- Base of an indoor robot of 71 kg. Datum: plate centre, x forward, mm.
- Below: castors at (±165, ±95), M6 on 48 squares; two rolled steel skirts, radius 241, welded on; forks at (126, ±151), each with two M6 at (11, −9) and (−11, 9) from there, and two 4 mm dowels at (11, 9) and (−11, −9).
- Above: M8 posts (±155, ±155); battery straps, M5 (±65, ±103); spring anchors, M5 (−65 ± 14, ±151); charging block, M5 (−243, ±40); M4 brackets at radius 247, ±103° and ±162°, and radius 239, ±82°.
- Passing through: wheels 165 × 45 at y ±200, axle 6.5 above the top face; their arms, y 132 to 170 and x −25 to 92 at rest, and 7 mm cables inward of them at x 0; 22 mm hose (−170, 0); M12 sensor (−222, 0); grommets, 16 mm holes, radius 220, −61° and −119°.
- Worst load: 350 N down the rear posts while the front castors carry everything.
- Room: 516 circle. Damp floors. 200 a year.

The plate has to weld to the skirts and take threads, so it is mild steel, laser cut, with the holes tapped and reamed in a jig, then powder coated with the threads and dowel holes plugged.

Wheel, arm and cable openings run into one another on each side. At the axle that leaves a middle strip 188 mm wide and an outer rim of 28 mm. The rear posts' 350 N at 155 mm bend the strip with 54 N m. At 6 mm thick its section is 188 × 6²/6 = 1,128 mm³, so the stress is 48 MPa there. Toward the front castors the lever grows: where the arm openings end, at x 103, the strip is 256 mm wide and bears 350 N × 258 mm = 90 N m. Its section there is 256 × 6²/6 = 1,536 mm³, so the stress is 59 MPa, a quarter of mild steel's yield point of about 235 MPa. The same 6 mm gives the castors' M6 screws a full diameter of thread.

The wheel opening runs to x ±92, about 10 mm beyond the tyre, because the axle also moves fore and aft as its arm swings. Inside corners have a 5 mm radius. The dowel holes are reamed to 4 H7, since they set the line of each fork. A diameter of 510 mm stays inside the room.

The model, in FreeCAD:

```python
"""Floor plate."""

import math
import FreeCAD as App
import Part
from FreeCAD import Vector

SIDES = (1, -1)  # left, right
CORNERS = [(1, 1), (1, -1), (-1, 1), (-1, -1)]
CLEAR = {3: 3.4, 4: 4.5, 5: 5.5, 6: 6.6, 8: 9}  # clearance holes, ISO 273 medium


def sin(degrees):
    return math.sin(math.radians(degrees))


def cos(degrees):
    return math.cos(math.radians(degrees))


def polar(radius, degrees):
    return radius * cos(degrees), radius * sin(degrees)


def square(x, y, about=(0, 0)):
    """Four points, x and y to each side of a centre."""
    return [(about[0] + i * x, about[1] + j * y) for i, j in CORNERS]


BRACKET_ANGLES = (103, -103, 162, -162)  # four brackets, for the rear half of the robot's cover
FRONT_BRACKET_ANGLES, FRONT_SCREW_R = (82, -82), 239  # two brackets, for the cover's front half, screwed on from below
CASTOR_HOLES = 24
CASTORS = square(165, 95)
FLOOR_R = 255
FLOOR_T = 6
POSTS = square(155, 155)
BUMPER_LEAD_TURN = 61
BUMPER_LEAD_R = 220
BRACKET_SCREW_R = 247
REAR_CLIFF = (-222, 0)
ARM_LEAN, ARM_REACH, PIVOT_UP = 27, 115, 18.5
ARM_Y = 151
PIVOT_X = ARM_REACH * cos(ARM_LEAN) + PIVOT_UP * sin(ARM_LEAN)
FORK_HOLES = square(11, 9, (15, 0))
DOWEL_D = 4
ANCHOR_X = -65
ANCHOR_SCREW_X = 14
WHEEL_SLOT, ARM_SLOT, CABLE_SLOT = (-92, 92, 168, 227), (-38, 103, 128, 174), (-16, 16, 94, 140)  # in the floor plate: x from, to, y from, to
STRAP_X = 65
STRAP_SCREW_Y = 103
BLOCK_X = -243
BLOCK_SCREW_Y = 40
FLOOR_GROMMET = (16, 10)
EDGE_LEADS = (-BUMPER_LEAD_TURN, BUMPER_LEAD_TURN - 180)  # both on the right
FLOOR_WAYS = [polar(BUMPER_LEAD_R, angle) for angle in EDGE_LEADS]
PORT_HOLE = 12.5
DRAIN_AT = (-170, 0)
WASTE_D = 22


def side_slots(*slots):
    """Openings to the left and the right, each given as (x from, to, y from, to)."""
    return [
        Part.makeBox(x1 - x0, y1 - y0, FLOOR_T + 2, Vector(x0, min(side * y0, side * y1), -1))
        for x0, x1, y0, y1 in slots
        for side in SIDES
    ]


def drill_through(part, holes):
    """Cuts holes, given as {diameter: points}, through the part."""
    return part.cut([Part.makeCylinder(d / 2, FLOOR_T + 2, Vector(x, y, -1)) for d, points in holes.items() for x, y in points])


CASTOR_SCREWS = [point for castor in CASTORS for point in square(CASTOR_HOLES, CASTOR_HOLES, castor)]
FORK_SCREWS, FORK_DOWELS = ([(PIVOT_X + x, side * ARM_Y - y) for side in SIDES for x, y in holes] for holes in (FORK_HOLES[::3], FORK_HOLES[1:3]))
STRAP_SCREWS = square(STRAP_X, STRAP_SCREW_Y)
BRACKET_SCREWS = [*[polar(BRACKET_SCREW_R, angle) for angle in BRACKET_ANGLES], *[polar(FRONT_SCREW_R, angle) for angle in FRONT_BRACKET_ANGLES]]
BLOCK_SCREWS = [(BLOCK_X, side * BLOCK_SCREW_Y) for side in SIDES]
ANCHOR_SCREWS = square(ANCHOR_SCREW_X, ARM_Y, (ANCHOR_X, 0))
FLOOR_TAPS = {6: CASTOR_SCREWS + FORK_SCREWS, 5: STRAP_SCREWS}
FLOOR_DRILLED = {CLEAR[5]: BLOCK_SCREWS + ANCHOR_SCREWS, CLEAR[4]: BRACKET_SCREWS}

plate = Part.makeCylinder(FLOOR_R, FLOOR_T)
plate = plate.cut(side_slots(WHEEL_SLOT, ARM_SLOT, CABLE_SLOT)).removeSplitter()
# the upright edges in the slots' corners
plate = plate.makeFillet(5, [e for e in plate.Edges if e.BoundBox.ZLength > FLOOR_T / 2 and abs(e.CenterOfMass.y) > 1])
plate = drill_through(plate, {CLEAR[8]: POSTS, WASTE_D + 2: [DRAIN_AT], PORT_HOLE: [REAR_CLIFF], FLOOR_GROMMET[0]: FLOOR_WAYS, **FLOOR_DRILLED})
plate = drill_through(plate, {**FLOOR_TAPS, DOWEL_D: FORK_DOWELS})  # the dowels' holes are H7

result = plate
Part.show(result)
```
